- End rib of a drone's removable starboard wing panel. It ties the panel's tubes and main spar together at the root.
- Datum: leading edge at the root face; y aft, z up from the chord line, x outboard.
- Wing section: chord 262, depth 42 mm, inside skins of 0.75 mm.
- Joiner sleeve: 28 mm tube at y = 105, z = 3.5. Spar tube: 16 mm at y = 165, z = 3.5.
- Main spar at y = 141: caps 10 × 1.5 mm inside both skins. A 2 mm web between them ends at x = 17.2; its flanges start at x = 23.2.
- Plug body: 34 × 13 mm at y = 60, z = 0.5.
- Loads: 39 N m of twist; 110 N m of bending at 3 g.
- 80 a year.

The rib must pass twist between two tubes 60 mm apart: 39 N m is a couple of 650 N. A thin plate would grip each tube on a narrow edge, so this rib has a 3 mm plate for the wing's outline and a boss 23 mm long round the tubes.

On the sleeve, that length gives 2,020 mm² of glue at a 14 mm radius, or 1.4 MPa. A 16 mm high link joins the two rings. A pillar at y = 141 fills the depth between the caps, with a groove 6 mm deep for the web, so the spar's force goes straight into the boss.

Plate, rings, pillar and groove are one powder-printed piece of PA12. The tube holes are 0.4 mm over size for glue. The plug has a rectangular opening, and a 13 mm hole lightens the tail. The plate stops at 90% of the chord, where the section becomes thin.

CAD program (CadQuery, mm):

```python
"""Front starboard root rib. The origin is the brief's, but here x runs forward, y up and z outboard: the brief's (x, y, z) is (z, -x, y).
The functions draw the port rib, with x aft; the last step mirrors it."""

from math import sqrt
import cadquery as cq

SKIN = 0.75
BOND = 0.12  # glue line on curved faces
FOIL_ALONG = (0, 0, 0.1, 0.3, 0.6, 1)
FOIL_THICK = (0, 0.286, 0.572, 0.633, 0.465, 0)
FOIL_CAMBER = (0, 0, 0.012, 0.03, 0.025, 0)
FOIL_WALL = ((1, 0), (1, 1.3), (0, 1), (0, 1), (0, 1), (0, 1))
ROOT, TIP = 220, 1345
ROOT_SECTION, TIP_SECTION = (0, 262, 42, 0), (119, 129, 17.5, 0)
SLEEVE_Y, SPAR_Y, WAY_Y = 105, 165, 60
SPAR_Z, WAY_Z = 3.5, 0.5
LIGHTEN = (198, 13)
MAIN_Y, STRIP = 141, (10, 1.5)  # the main spar's line and its caps
PLY = 3
PLAY = 0.2  # of tabs, tubes and plugs in cut holes
SLEEVE, SPAR = 28, 16
BOSS_L, BOSS_WALL, BOSS_LINK, WEB_GROOVE = 23, 2.5, 16, 6  # the boss of the root rib, and how deep a web enters it
INNER_WEB_T = 2
PLUG = (34, 13)


def blossom(poles, turns):
    for t in turns:
        poles = [tuple(u + (v - u) * t for u, v in zip(p, q)) for p, q in zip(poles, poles[1:])]
    return poles[0]


def height(poles, along):
    """Where a Bezier curve stands at this value of its first coordinate."""
    a, b, n = 0, 1, len(poles) - 1
    for _ in range(30):
        t = (a + b) / 2
        a, b = (t, b) if blossom(poles, [t] * n)[0] < along else (a, t)
    return blossom(poles, [t] * n)[1]


def section(x):
    t = (x - ROOT) / (TIP - ROOT)
    return [a + (b - a) * t for a, b in zip(ROOT_SECTION, TIP_SECTION)]


def foil(x, side, wall=SKIN + BOND):
    """Poles (y, z) of the upper (side 1) or lower (side -1) face of a wing section, wall inside its skin."""
    nose, chord, thick, rise = section(x)
    return [(nose + chord * along + wall * dy, rise + chord * camber + side * (thick * half + SKIN * along - wall * dz))
            for along, half, camber, (dy, dz) in zip(FOIL_ALONG, FOIL_THICK, FOIL_CAMBER, FOIL_WALL)]


def cap_corners(x, side, grow):
    """The notch (y, z) for a spar cap, which lies on the inside of the upper (side 1) or lower skin."""
    width, thick = STRIP
    edges = [(y, height(foil(x, side), y)) for y in (MAIN_Y - width / 2 - grow, MAIN_Y + width / 2 + grow)]
    return [(y, z + side * 20 * grow) for y, z in edges] + [(y, z - side * (thick + grow / 2)) for y, z in edges[::-1]]


def rib_blank(x, thick, end=0.9, steps=40):
    """The wing section at x with the notches for the caps: one curve runs from the upper tail round the nose to the lower tail."""
    turns = [sqrt(end) * k / steps for k in range(-steps, steps + 1)]
    upper, lower = foil(x, 1), foil(x, -1)
    points = [blossom(upper if t < 0 else lower, [abs(t)] * 5) for t in turns]
    blank = cq.Workplane("XY").spline(points, parameters=turns).close().extrude(thick)
    for side in (1, -1):
        blank = blank.cut(cq.Workplane("XY").polyline(cap_corners(x, side, PLAY)).close().extrude(thick))
    return blank


# Its long boss ties the tubes and the main spar to the sleeve, for the pod's twist and the wing's bending.
boss = (
    cq.Workplane("XY", origin=(SPAR_Y, SPAR_Z, 0)).circle(SPAR / 2 + BOSS_WALL).extrude(BOSS_L)
    .union(cq.Workplane("XY", origin=(SLEEVE_Y, SPAR_Z, 0)).circle(SLEEVE / 2 + BOSS_WALL).extrude(BOSS_L))
    .union(cq.Workplane("XY", origin=((SLEEVE_Y + SPAR_Y) / 2, SPAR_Z, 0)).rect(SPAR_Y - SLEEVE_Y, BOSS_LINK).extrude(BOSS_L))
    .union(cq.Workplane("XY", origin=(MAIN_Y, 0, 0)).rect(STRIP[0] - 1, 80).extrude(BOSS_L))
    .intersect(rib_blank(ROOT + BOSS_L, BOSS_L))
)
piece = rib_blank(ROOT + PLY, PLY).union(boss)

for y, z, d in [(SPAR_Y, SPAR_Z, SPAR + 2 * PLAY), (SLEEVE_Y, SPAR_Z, SLEEVE + 2 * PLAY), (LIGHTEN[0], SPAR_Z - 1, LIGHTEN[1])]:
    piece = piece.cut(cq.Workplane("XY", origin=(y, z, 0)).circle(d / 2).extrude(BOSS_L))
piece = piece.cut(
    cq.Workplane("XY", origin=(WAY_Y, WAY_Z, 0)).rect(PLUG[0] + 2 * PLAY, PLUG[1] + 2 * PLAY).extrude(BOSS_L)
)
piece = piece.cut(
    cq.Workplane("XY", origin=(MAIN_Y, 0, BOSS_L)).box(INNER_WEB_T + 2 * PLAY, 80, 2 * WEB_GROOVE)
)

result = piece.mirror("YZ")
```
